Cast-resin bushings are held on a gas tank in rows of three, each row by one clamping plate and eight studs. The resin must not be crushed, however hard the nuts are tightened.

- Base: a flat stainless pad, 4 mm thick, which the stud must not pierce.
- Bushing flange: 12 mm thick, lying on the same pad beside the stud, on an O-ring.
- Clamping plate: 4 mm thick, with 9.5 mm holes.
- Nut: M8 with flange, 8 mm high.
- Load: 200 N per stud, besides the nut's own clamping force.
- Dry gas or indoor air.
- 28,800 a year.

To spare the resin, the nut's force must go from the plate into the stud and not into the flange. So the stud has a shoulder 14 mm across and exactly as high as the flange, 12 mm. The plate comes to rest on it. Round the 9.5 mm hole the shoulder, its edge rounded by 0.5 mm, offers a flat ring of 62 mm².

Above it the M8 thread runs from 14 to 27 mm. Plate and nut end at 24 mm, so 3 mm of thread shows. Between shoulder and thread lies a 2 mm neck, with 0.5 mm fillets where the section changes.

At 28,800 a year the part is cold headed from 10.5 mm wire: the shoulder is upset, the shank is reduced to 7.2 mm, and the thread is rolled. Hardly any metal is wasted. In 304 it can be TIG welded to the stainless pad, and a 0.8 mm chamfer at the foot makes room for the weld.

The part in FreeCAD (millimetres):

```python
"""Bushing stud."""

import FreeCAD as App
import Part
from FreeCAD import Vector

FLANGE_T = 12
STUD_SHOULDER, STUD_NECK, STUD_THREAD = 14, 7.2, (FLANGE_T + 2, FLANGE_T + 15)


def land(d, start, end):
    """A cylinder about z, from one height to another."""
    return Part.makeCylinder(d / 2, end - start, Vector(0, 0, start))


def rims(shape, *circles):
    """The round edges about z, each named by its diameter and height."""
    return [edge for edge in shape.Edges if isinstance(edge.Curve, Part.Circle) for d, z in circles
            if abs(2 * edge.Curve.Radius - d) + (edge.Curve.Center - Vector(0, 0, z)).Length < 0.005]


def stud_blank():
    blank = land(STUD_SHOULDER, 0, FLANGE_T).fuse(land(STUD_NECK, FLANGE_T, STUD_THREAD[1])).removeSplitter()
    blank = blank.makeChamfer(0.8, rims(blank, (STUD_SHOULDER, 0)))
    return blank.makeFillet(0.5, rims(blank, (STUD_SHOULDER, FLANGE_T), (STUD_NECK, FLANGE_T)))


stud = stud_blank().fuse(land(8, *STUD_THREAD)).removeSplitter()

result = stud
Part.show(result)
```
